- Joins a mower's blade bar to the motor shaft above it; 150 a year.
- Datum: the top face of the bar, on the shaft's axis, z up.
- Shaft: 25 mm, parallel key 8 × 7 × 32 mm. Its shoulder stands at z 38, its end at z 2. An M10 bolt from below draws bar and hub up against the shoulder.
- Bar: 60 mm wide, 7.94 mm thick. Two M8 screws come up through it, 35 mm either side of the axis, and stand 9.6 mm above it.
- A fixed ring, 121 mm inside, surrounds the hub and ends at z 3.8, to keep grass off the shaft seal.
- 2,000 rpm, 18 N m peak, and sudden stops on stones.

The hub has to hold the bar square at 2,000 rpm, so shaft bore and bar face are turned true to each other. C45 gives the key and the threads more strength than mild steel.

It is 38 mm long, from the bar to the shaft's shoulder, so the M10 bolt clamps everything solid; the shaft's end stops 2 mm short and cannot take the clamping force. The flange is 94 mm wide and 10 mm thick. That covers the two M8 threads at full depth and still leaves 13.5 mm to the ring. It also stands inside the ring's lower edge, so grass has no level way in; from below the 13.5 mm gap stays open, and grass can still rise through it to the shaft.

Above it the body is 46 mm across, with 7.2 mm over the keyway and a taper down to the flange. At 18 N m the key presses with 1,440 N on 24 × 3 mm, 20 MPa, which leaves a wide reserve for strikes.

The part in build123d (millimetres):

```python
"""Blade hub."""

from build123d import *

UP = (0, 0, 1)
LEAD_IN = 0.5
KEY_W = 8
KEY_PROUD = 3.3
BAR_BOLT = 35
BLADE_SHAFT_D, HUB_D, HUB_L, HUB_FLANGE_D, HUB_FLANGE_H = 25, 46, 38, 94, 10


def turned(*outline):
    """Half the section of a round piece about z, from points (diameter, z)."""
    with BuildSketch(Plane.XZ) as section:
        Polygon(*[(d / 2, z) for d, z in outline], align=None)
    return section.sketch


def keyed_bore(diameter):
    with BuildSketch() as bore:
        Circle(diameter / 2)
        Rectangle(diameter / 2 + KEY_PROUD, KEY_W, align=(Align.MIN, Align.CENTER))
    return bore.sketch


HUB_OUTSIDE = [(HUB_D - 4 * LEAD_IN, HUB_L), (HUB_D, HUB_L - 2 * LEAD_IN), (HUB_D, HUB_FLANGE_H + 3), (HUB_D + 6, HUB_FLANGE_H), (HUB_FLANGE_D - 2 * LEAD_IN, HUB_FLANGE_H), (HUB_FLANGE_D, HUB_FLANGE_H - LEAD_IN), (HUB_FLANGE_D, 0)]

with BuildPart() as hub:
    revolve(turned(*HUB_OUTSIDE, (0, 0), (0, HUB_L - LEAD_IN), (BLADE_SHAFT_D, HUB_L - LEAD_IN), (BLADE_SHAFT_D + 2 * LEAD_IN, HUB_L)), Axis.Z)
    extrude(keyed_bore(BLADE_SHAFT_D), amount=HUB_L, dir=UP, mode=Mode.SUBTRACT)
    with GridLocations(2 * BAR_BOLT, 0, 2, 1):
        Hole(4)

result = hub.part
```
